Inside a grapple jaw, an inner plate holds one end of a pivot pin and one end of the pin for the link that keeps both jaws in step.

Datum: the pivot, jaw open, x outward, y up.
- Both pins are 40 across; the link pin is at (49.0, -44.2).
- A cross bar of 60 passes at (77, 45) and is welded in.
- A stop bar fills x -34 to -14, y 55.5 to 100.5, and must be backed from below and from outside.
- The jaw's back plate lies above: its underside is 98 from the pivot and falls 7 degrees. It starts 67 along, and from 219.6 along it bends down on a radius of 140.
- Sideways there is 12 mm between the link's eye and the housing's boss.
- When the jaw shuts, the housing's belly passes 112 from the pivot, beyond the link pin.
- Loads: up to 77 kN at the pivot, 31 kN at the link pin.
- 400 a year, among stone and grit.

The part is flat, so I cut it by laser from 10 mm wear steel, which leaves 1 mm of play on each side in the 12 mm space. The pivot load presses on its bore with 77,000 / (40 x 10) = 193 MPa.

The outline is a band round the loads. It has a 42 mm radius at the pivot and 35 at the link pin, where 15 mm of metal stays round the bore. That lobe reaches 66 + 35 = 101 mm from the pivot and clears the belly by 11.

A notch takes the stop bar on two faces. From there the upper edge runs in line with the back plate, which covers it after 93 mm, and thins to a 12 mm toe 40 degrees into the bend, so the stiffness fades out instead of stopping short.

Both pin bores are finished to 40 after welding, in line with the other plates, and have small lead-ins. The cross bar's hole is 60.4 and stays as cut.

The part in CadQuery (millimetres):

```python
"""Lower cheek. Inner plate of the left jaw: it carries a link pin."""

from math import asin, atan2, cos, degrees, hypot, radians, sin
import cadquery as cq

LOWER_R, LOWER_ANGLE = 66, -42       # link pin of the left jaw, from the pivot and from outward
PLATE = 10
PIN_BORE = 40
WELD_GAP = 0.4                       # round bars in laser-cut holes
EDGE = 1                             # lead-in chamfers
BACK_FALL, BACK_H, BACK_R = 7, 98, 140
LIP_LEAN, LIP_OUT = 3, 356
SHELL_T = 6
SHELL_STEP = 1
ROOT_R = 42
LEVER_R = 35
RIB_WAIST, RIB_RUN, RIB_TOE = (116, -50, -30), 40, 12   # hollow beyond the link pin (x, y, -r), degrees run into the bend, width of the toe
CROSS_AT = (77, 45)
CROSS_D = 60
STOP_X, STOP_T, STOP_H = -14, 20, 45


def polar(r, angle, centre=(0, 0)):
    return centre[0] + r * cos(radians(angle)), centre[1] + r * sin(radians(angle))


def on_back(along, out=BACK_H):
    """A point of the jaw, measured along and square to its falling back."""
    return polar(along, -BACK_FALL, polar(out, 90 - BACK_FALL))


def belt(*circles):
    """The open line that runs anticlockwise round circles (x, y, r), from a sharp corner to another: r < 0 is a hollow, and no r a sharp corner."""
    circles = [(*c, 0)[:3] for c in circles]
    path = cq.Workplane("XY").moveTo(*circles[0][:2])
    for (x0, y0, r0), (x1, y1, r1) in zip(circles, circles[1:]):
        normal = degrees(atan2(y1 - y0, x1 - x0) - asin((r1 - r0) / hypot(x1 - x0, y1 - y0))) - 90
        if r0:
            path = path.tangentArcPoint(polar(r0, normal, (x0, y0)), relative=False)
        path = path.lineTo(*polar(r1, normal, (x1, y1)))
    return path


LOWER_PIN = polar(LOWER_R, LOWER_ANGLE)
SIDE_OUT = LIP_OUT - SHELL_STEP - SHELL_T
BACK_TURN = 90 - BACK_FALL - LIP_LEAN
BACK_RUN = (SIDE_OUT - BACK_R - (BACK_H - BACK_R) * cos(radians(BACK_TURN))) / sin(radians(BACK_TURN))
BACK_CENTRE = on_back(BACK_RUN, BACK_H - BACK_R)
STOP_TOP = (BACK_H - STOP_X * sin(radians(BACK_FALL))) / cos(radians(BACK_FALL))
STOP_FOOT, STOP_FACE = STOP_TOP - STOP_H, STOP_X - STOP_T
STOP_NOTCH = [(STOP_X, STOP_TOP), (STOP_X, STOP_FOOT), (STOP_FACE, STOP_FOOT)]
RIB_END = [polar(BACK_R - RIB_TOE, 90 - BACK_FALL - RIB_RUN, BACK_CENTRE), polar(BACK_R, 90 - BACK_FALL - RIB_RUN, BACK_CENTRE)]


def under_shell(*root):
    """The outline of a plate that lies under the jaw's back plate (the shell) and tapers out along its curve; root runs anticlockwise."""
    return (
        belt(on_back(BACK_RUN), *root, *RIB_END)
        .threePointArc(polar(BACK_R, 90 - BACK_FALL - RIB_RUN / 2, BACK_CENTRE), on_back(BACK_RUN))
        .close()
    )


plate = under_shell(*STOP_NOTCH, (0, 0, ROOT_R), (*LOWER_PIN, LEVER_R), RIB_WAIST).extrude(PLATE)

# Line-bored after welding, with a lead-in at both faces.
plate = (
    plate.faces(">Z").workplane(origin=(0, 0, 0))
    .pushPoints([(0, 0), LOWER_PIN])
    .hole(PIN_BORE)
    .faces("|Z").edges(cq.selectors.RadiusNthSelector(0))
    .chamfer(EDGE / 2)
)

plate = (
    plate.faces(">Z").workplane(origin=(0, 0, 0))
    .pushPoints([CROSS_AT])
    .hole(CROSS_D + WELD_GAP)
)

result = plate
```
